The vertical ram of a measuring machine is driven by a toothed belt, whose two ends meet in a clamp. Your part joins that clamp to the plate on top of the ram.

The plate's upper face is the datum. The belt runs straight up past it, 20 mm wide. A toothed clamp plate, 45 wide and 80 high, starts at the datum and presses the belt's back against your part. It has four M5 screws, 30 mm apart across and 50 mm apart in height, about its middle. From below, two M5 screws come up through the ram's plate, 14 mm apart, in a line 10 mm behind the belt's back; they reach 10 mm above the datum.

The belt pulls up or down with 717 N at most. The part rides on the ram, so every gram has to be lifted and stopped. One per machine, 25 a year.

The clamp needs a flat back over its whole face, so the block is 45 mm wide and 80 mm high. Sixteen belt teeth at 5 mm fill that height, eight from each end.

Its depth is 20 mm. The two foot screws then sit in the middle of the foot, with 10 mm to either edge. An upward pull of 717 N acts about 11 mm from their line and tips the block about its far edge: 717 x 21 / 10 = 1,500 N, or 750 N on each M5.

Weight matters and stress doesn't, so I use 6061-T6 flat bar, at about 0.2 kg. It is sawn, with no milling.

All six threads are M5, blind, with 12 mm of full thread. The foot holes lie at 7 mm from the middle and the clamp's at 15 mm, so they pass each other with 3 mm between them. A jig keeps both patterns square to each other, and the block is tumbled.

The model, in CadQuery:

```python
"""Belt block."""

import math
import cadquery as cq

BELT_BLOCK = (20, 45, 80)
BELT_BLOCK_SCREWS = 14
BELT_CLAMP_SCREWS = (30, 50)
COARSE = {3: 0.5, 4: 0.7, 5: 0.8, 6: 1, 8: 1.25, 10: 1.5, 12: 1.75, 24: 3}
POINT = math.tan(math.radians(31))  # height of a drill's point, by its radius


def core_of(size, depth):
    """Diameter and full depth of the drill that goes before the tap."""
    pitch = COARSE[size]
    return round((size - pitch) * 10 + 0.01) / 10, depth + 2 * pitch


def tapped(size, depth):
    """A blind tapped hole as a solid, with its mouth at the origin and sunk along -Z."""
    d, full = core_of(size, depth)
    return (
        cq.Workplane("XZ")
        .polyline([
            (0, 0),
            (size / 2, 0),
            (size / 2, -depth),
            (d / 2, -depth),
            (d / 2, -full),
            (0, -full - d / 2 * POINT),
        ])
        .close()
        .revolve(360, (0, 0, 0), (0, 1, 0))
        .val()
    )


screw = tapped(5, 12)

foot_holes = (
    cq.Workplane("XY")
    .workplane(invert=True)
    .rarray(1, BELT_BLOCK_SCREWS, 1, 2)
    .eachpoint(lambda loc: screw.moved(loc), True)
)
clamp_holes = (
    cq.Workplane("YZ", origin=(BELT_BLOCK[0] / 2, 0, BELT_BLOCK[2] / 2))
    .rarray(*BELT_CLAMP_SCREWS, 2, 2)
    .eachpoint(lambda loc: screw.moved(loc), True)
)

block = cq.Workplane("XY").box(*BELT_BLOCK, centered=(True, True, False))
for hole in foot_holes.vals() + clamp_holes.vals():
    block = block.cut(hole)

result = block
```
